- Divides an air cylinder and drives its rod both ways, with up to 17.2 bar on either side: 21.8 kN forward, 20.9 kN back.
- Tube: 127.05 mm bore, hard anodised aluminium; metal must not rub on it.
- Room: no thicker than 26.9 mm, or the stroke falls short. It lands on flat rims from 107 to 126 mm across.
- Switches outside the tube need a magnet in it.
- Rod, measured from the piston's front face: 20.59 mm journal to 4.5, relief to 7.0, then 3/4-16 UNF thread out through the back. No air may pass along it.
- A 31.7 mm sleeve bears on the front face, and a lock nut of the same diameter on the back. The piston must be held while that nut is tightened.
- Yearly need: 300.

Thickness is the tight limit. Two 6 mm cup grooves, a 6.6 mm wear band groove and four 2 mm lands add up to 26.6 mm. The magnet therefore shares the band's place: a deeper groove, 4 mm wide and 114 mm across, holds two half rings under it.

The body is 126 mm across, 0.5 mm clear of the tube on each side, so only the rubber and PTFE rings touch. One cup faces each way.

The bar is 6061-T6, light to stop at each end. Its thread engages the rod over about 19 mm. Taking half the cylinder at 18 mm as metal in shear, 20.9 kN gives about 40 MPa, which aluminium bears easily.

A recess at the front mouth holds an O-ring on the rod's journal. Two 8 mm holes in the back, on a 76.2 mm circle, take a face spanner. The outside, grooves, seat and thread are turned in one chucking, so the piston runs true on its rod.

The part in CadQuery (millimetres):

```python
"""Piston."""

import cadquery as cq

inch = 25.4
edge_break, small_break = 0.5, 0.3
bore = 5 * inch
stroke = 16 * inch
travel = stroke + 0.7  # the tightened tie rods shorten the tube by 0.4
over_covers = 20.5 * inch
head_t = 42
cap_t = 36
tube_length = over_covers - head_t - cap_t
cord_depth, cord_width = 1.4, 2.4
pilot_length = 4.5
piston_d = bore - 1
piston_t = tube_length - travel - 2 * pilot_length
cup_groove_d, cup_groove_w, piston_land = 117.5, 6, 2
ring_play = 0.1
band_t = inch / 16
band_groove_w = 6.6
band_groove_d = bore - ring_play - 2 * band_t
magnet_groove_d, magnet_groove_w = 114, 4
journal_bore, journal_bore_depth = 13 / 16 * inch, 5.5
piston_ring_d = journal_bore + 2 * cord_depth
spanner_d, spanner_depth, spanner_circle = 8, 8, 3 * inch
rod_thread = 3 / 4 * inch
cup_grooves_at = (piston_land, piston_t - piston_land - cup_groove_w)


def turned(*corners):
    """A round piece, from the (diameter, z) corners of half its section."""
    return (
        cq.Workplane("XZ")
        .polyline([(d / 2, z) for d, z in corners])
        .close()
        .revolve(360, (0, 0, 0), (0, 1, 0))
    )


def ring(inner, outer, z, width):
    return cq.Workplane("XY", origin=(0, 0, z)).circle(outer / 2).circle(inner / 2).extrude(width)


piston = cq.Workplane("XY").circle(piston_d / 2).extrude(piston_t).edges("%CIRCLE").chamfer(edge_break)

# Thread, seat for the rod's journal, and O-ring recess
piston = piston.cut(
    turned(
        (0, 0),
        (piston_ring_d + 2 * small_break, 0),
        (piston_ring_d, small_break),
        (piston_ring_d, cord_width),
        (journal_bore + 2 * small_break, cord_width),
        (journal_bore, cord_width + small_break),
        (journal_bore, journal_bore_depth),
        (rod_thread, journal_bore_depth),
        (rod_thread, piston_t - edge_break),
        (rod_thread + 2 * edge_break, piston_t),
        (0, piston_t),
    )
)

for z in cup_grooves_at:
    piston = piston.cut(ring(cup_groove_d, bore, z, cup_groove_w))

# The magnet's groove lies under the wear band
for d, width in ((band_groove_d, band_groove_w), (magnet_groove_d, magnet_groove_w)):
    piston = piston.cut(ring(d, bore, (piston_t - width) / 2, width))

# Holes for a face spanner
piston = (
    piston.faces(">Z")
    .workplane(origin=(0, 0, piston_t))
    .polarArray(spanner_circle / 2, 0, 360, 2)
    .hole(spanner_d, spanner_depth)
)

result = piston
```
